At each arm tip of a quadcopter, two frame plates stand 9 mm apart and an M3 screw draws them together. A guard spoke with its stiffener, together 4 mm thick and 8 mm wide, enters that gap from outside and ends 4 mm inboard of the screw. Something must pack the rest of the gap and hold the two strips in line while the unit is slid in. Heights from mid-gap: on two corners the pair lies from -1 to +3 mm, on the other two from -3 to +1 mm. One part should serve all four. A motor pillar stands 9 mm inboard of the screw. Wall bumps of about 25 N try to rock the spoke. Yearly need: 1,200.

The two spoke heights are mirror images about mid-gap, so a single clip turned over fits both. It is a C, 9 mm high and 8 mm wide, with a 1.5 mm roof, a 4.2 mm slot and a 3.3 mm floor. The 0.2 mm of play gives a push fit, and the screw closes it when the plates clamp down.

A 2 mm back wall stops the strips 4 mm inboard of the screw, which lines up their holes; the clip's own hole is 3.6 mm. The back ends 3 mm short of the pillar. Chamfers of 1 mm on the back lead it between the plates, and 0.4 mm at the slot's mouth leads the strips in. At 1,200 a year I print it solid in ASA, on its side, so that the layers run round the jaws and bumps don't split them.

The part in FreeCAD (millimetres):

```python
"""Spoke clip. Pushed on spoke and strut until their ends meet its back, it lines up the holes and leads the pair in between the plates."""

import FreeCAD as App
import Part
from FreeCAD import Vector

SHEET = 2  # laminate, polycarbonate and aluminium alike
FRAME_GAP = 9
TIP_R = 130
SPOKE_W = 8
SPOKE_END = TIP_R - SPOKE_W / 2
CLIP_ROOF, CLIP_BACK, CLIP_HOLE = 1.5, 2, 3.6  # one clip, turned over, packs the spoke at either height
CLIP_PLAY = 0.2  # push fit of the printed slot on spoke and strut; the spoke screw closes it

stop = SPOKE_END - TIP_R
back = -SPOKE_W / 2 - CLIP_BACK
front = SPOKE_W / 2
top = FRAME_GAP / 2
slot_top = top - CLIP_ROOF
slot_bottom = slot_top - 2 * SHEET - CLIP_PLAY
corner, lead_in = 1, 0.4

section = [
    (back + corner, -top),
    (front, -top),
    (front, slot_bottom - lead_in),
    (front - lead_in, slot_bottom),
    (stop, slot_bottom),
    (stop, slot_top),
    (front - lead_in, slot_top),
    (front, slot_top + lead_in),
    (front, top),
    (back + corner, top),
    (back, top - corner),
    (back, -top + corner),
]
points = [Vector(x, -SPOKE_W / 2, z) for x, z in section]
clip = Part.Face(Part.makePolygon(points + points[:1])).extrude(Vector(0, SPOKE_W, 0))
clip = clip.cut(Part.makeCylinder(CLIP_HOLE / 2, FRAME_GAP + 2, Vector(0, 0, -top - 1)))

result = clip
Part.show(result)
```
